This gear drives the differential of a tow tractor's rear axle; 150 a year. It runs in oil in a closed case, at up to 173 rpm.

Datum: the differential's mounting flange face, z away from the flange.
- Flange 220 mm across and 14 thick, with a 150 mm spigot standing out of it. On a 186 mm circle are ten M12 threads, and midway between some of them five holes for 12 × 36 mm spring pins.
- Mating pinion: 17 spur teeth, module 4, 20°, at 192 mm centre distance, from z = -28 to 43. The reduction is 79:17.
- Peak torque 8,040 N·m, for seconds. Each pin bears 52 kN in single shear.
- Another gear turns from z = 50 and reaches over the bolts.
- The case leaves a radius of 166 mm.

79 teeth of module 4 give a 316 mm pitch circle and 324 over the tips, 4 mm clear of the case. At peak the tooth force is 8,040 / 0.158 = 51 kN. I make the face 65 mm wide, inside the pinion's 71, and case-harden 16MnCr5.

A solid disc that wide would leave no place for flange or bolts. So the web is 25 mm thick, with a recess on each side of 236 mm diameter. One swallows the 220 mm flange; the other hides the bolt heads from the neighbouring gear. The web's roots have 3 mm fillets.

The five pins carry the torque, 8,040 / (5 × 0.093) = 17 kN each, and the bolts only clamp.

At 150 a year a flame-cut ring beats a forging die. Six 9 mm holes in the rim hold it down while it is milled from both sides. The teeth are hobbed from the bore, which is ground after hardening.

CAD program (CadQuery, mm):

```python
"""Final gear. The flange's face, the brief's datum, is at z = -30 here."""

import math
import cadquery as cq


def sin(degrees):
    return math.sin(math.radians(degrees))


def cos(degrees):
    return math.cos(math.radians(degrees))


def circle_of(across, count, start=0):
    """Points on a pitch circle."""
    return [(across / 2 * cos(start + 360 * k / count), across / 2 * sin(start + 360 * k / count)) for k in range(count)]


CLEARANCE = {3: 3.4, 6: 6.6, 8: 9, 10: 11, 12: 13.5, 16: 17.5, 20: 22}
SPRING_PIN = (12, 36)
FINAL_MODULE = 4
FINAL_TEETH = 79
BACKLASH = 0.15
FINAL_FACE = (-55, 10)
FINAL_WEB = (-30, -5)
DIFF_D = 150
RING_CIRCLE = 186
RING_BOLTS, RING_PINS = circle_of(RING_CIRCLE, 10), circle_of(RING_CIRCLE, 5, 18)  # at peak torque each pin has 17 of its 52 kN


def tip_radius(module, teeth):
    return module * (teeth + 2) / 2


FINAL_R = tip_radius(FINAL_MODULE, FINAL_TEETH)
FINAL_BORE_R, FINAL_RIM_R, WEB_FILLET, RIM_HOLES, RIM_HOLE_D = DIFF_D / 2 + 0.02, 118, 3, circle_of(268, 6), 9
FINAL_GEAR = [(FINAL_BORE_R, FINAL_WEB[0], 1), (FINAL_RIM_R, FINAL_WEB[0]), (FINAL_RIM_R, FINAL_FACE[0]), (FINAL_R, FINAL_FACE[0], 1), (FINAL_R, FINAL_FACE[1], 1),
              (FINAL_RIM_R, FINAL_FACE[1]), (FINAL_RIM_R, FINAL_WEB[1]), (FINAL_BORE_R, FINAL_WEB[1], 1)]


def chamfered(section):
    """A turned section with its chamfers as corners of their own."""
    points = []
    for k, corner in enumerate(section):
        if len(corner) == 2:
            points.append(corner)
            continue
        for other in (section[k - 1], section[(k + 1) % len(section)]):
            share = corner[2] / math.dist(corner[:2], other[:2])
            points.append((corner[0] + (other[0] - corner[0]) * share, corner[1] + (other[1] - corner[1]) * share))
    return points


def turned(section):
    return cq.Workplane("XZ").polyline(chamfered(section)).close().revolve(360, (0, 0, 0), (0, 1, 0))


def flank(module, teeth, backlash, radii):
    """Half the angle of an involute tooth of 20 degrees at each radius."""
    pitch = module * teeth / 2
    involute = lambda r: math.tan(angle := math.acos(min(pitch * cos(20) / r, 1))) - angle
    return [math.degrees((math.pi * module / 2 - backlash) / 2 / pitch + involute(pitch) - involute(r)) for r in radii]


def toothed(module, teeth, face, backlash=BACKLASH, over=0.0):
    """A spur gear between two heights with a tooth on +x; over carries the flanks past the tip."""
    pitch = module * teeth / 2
    root, tip = pitch - 1.25 * module, pitch + module + over
    start = max(pitch * cos(20), root + 0.4 * module)
    middle_r = (start + tip) / 2
    low, middle, high = flank(module, teeth, backlash, (start, middle_r, tip))
    gap = 180 / teeth
    foot = gap - 0.3 * (gap - low)
    knee_r, knee = root + 0.2 * module, low + 0.26 * (foot - low)
    polar = lambda r, angle: (r * cos(angle), r * sin(angle))
    outline = cq.Workplane("XY", origin=(0, 0, face[0])).moveTo(*polar(root, foot - 2 * gap))
    for a in (2 * gap * k for k in range(teeth)):
        outline = (
            outline.lineTo(*polar(root, a - foot))
            .threePointArc(polar(knee_r, a - knee), polar(start, a - low))
            .threePointArc(polar(middle_r, a - middle), polar(tip, a - high))
            .lineTo(*polar(tip, a + high))
            .threePointArc(polar(middle_r, a + middle), polar(start, a + low))
            .threePointArc(polar(knee_r, a + knee), polar(root, a + foot))
        )
    return outline.close().extrude(face[1] - face[0])


def make_final_gear():
    gear = (
        turned(FINAL_GEAR)
        .edges("%CIRCLE")
        .filter(lambda edge: abs(edge.radius() - FINAL_RIM_R) < 0.01)
        .sort(lambda edge: edge.Center().z)[1:3]
        .fillet(WEB_FILLET)
    )
    gear = gear.intersect(toothed(FINAL_MODULE, FINAL_TEETH, FINAL_FACE, over=0.2))
    top = cq.Workplane("XY", origin=(0, 0, FINAL_FACE[1]))
    for holes, d in ((RING_BOLTS, CLEARANCE[12]), (RING_PINS, SPRING_PIN[0]), (RIM_HOLES, RIM_HOLE_D)):
        gear = gear.copyWorkplane(top).pushPoints(holes).hole(d)
    return gear


result = make_final_gear()
```
